An oil-filled transformer tank is closed by a bolted cover on a rubber gasket. This part limits how far the gasket is squeezed, on its outer side.

- Shape of the joint: an oval with two straight sides of 640 mm and half-round ends. All radii below are those of the ends, and half the width along the sides.
- Gasket: outer edge at 252 mm, inner edge at 222 mm; 6 mm thick when free, to be 5 mm when bolted down.
- Tank rim: flat steel, outer edge at 260 mm. The cover overhangs it, to 265 mm.
- Bolts: 32 of M10, at 240 mm. A second stop inside the gasket, at 205 mm, has the same height.
- The cover comes off for repair, and the part must stay in place on the rim.
- Exposed to rain, -25 to +40 °C.
- 200 a year.

Only 8 mm of rim lies outside the gasket, and the stop has to be 5 mm high all the way round. A round wire of 5 mm diameter meets both needs without machining.

- **Height.** The cover lands on the wire when the gasket has gone from 6 to 5 mm. Further tightening then loads steel instead of rubber, so 32 bolts tightened unevenly still give an even squeeze.
- **Place.** The wire's middle runs at 257 mm. That leaves 2.5 mm to the free gasket and 0.5 mm to the rim's edge. Squeezed by a sixth, the 30 mm wide rubber spreads nearly 3 mm to each side and touches the wire. It can still spread inward, where 14.5 mm are free before the inner stop, but the wire must be welded on its outer side only, so that no weld cuts into the rubber. With the inner stop it supports the cover on both sides of the bolts, so they cannot bend its edge down.
- **One length.** About 2.9 m of wire is bent to the oval, and its ends meet on a straight side with a 1 mm gap. The gap may stay open, since the gasket does the sealing.

Mild steel can be welded to the rim, which keeps the wire there when the cover is lifted, and is painted with it.

The part in OpenSCAD (millimetres):

```openscad
// Outer gasket stop.

$fn = 96;

FIN_PITCH = 80;
SIDE_FINS = 8;
TANK_Y = SIDE_FINS * FIN_PITCH / 2;  // centres of the round ends
GASKET_SET = 5;
GASKET_STOP_RS = [257, 205];

r = GASKET_STOP_RS[0];
d = GASKET_SET;
gap = 1;  // between the two ends of the stop
eps = 0.01;

// A straight length along y, from y0 to y1
module rod(x, y0, y1) {
    translate([x, y0, 0])
        rotate([-90, 0, 0])
            cylinder(h = y1 - y0, d = d);
}

module round_end() {
    translate([0, TANK_Y, 0])
        rotate_extrude(angle = 180, $fn = 360)
            translate([r, 0])
                circle(d = d, $fn = 96);
}

module gasket_stop() {
    rod(-r, -TANK_Y - eps, TANK_Y + eps);
    for (side = [0, 1])
        mirror([0, side, 0]) {
            round_end();
            rod(r, gap / 2, TANK_Y + eps);
        }
}

gasket_stop();
```
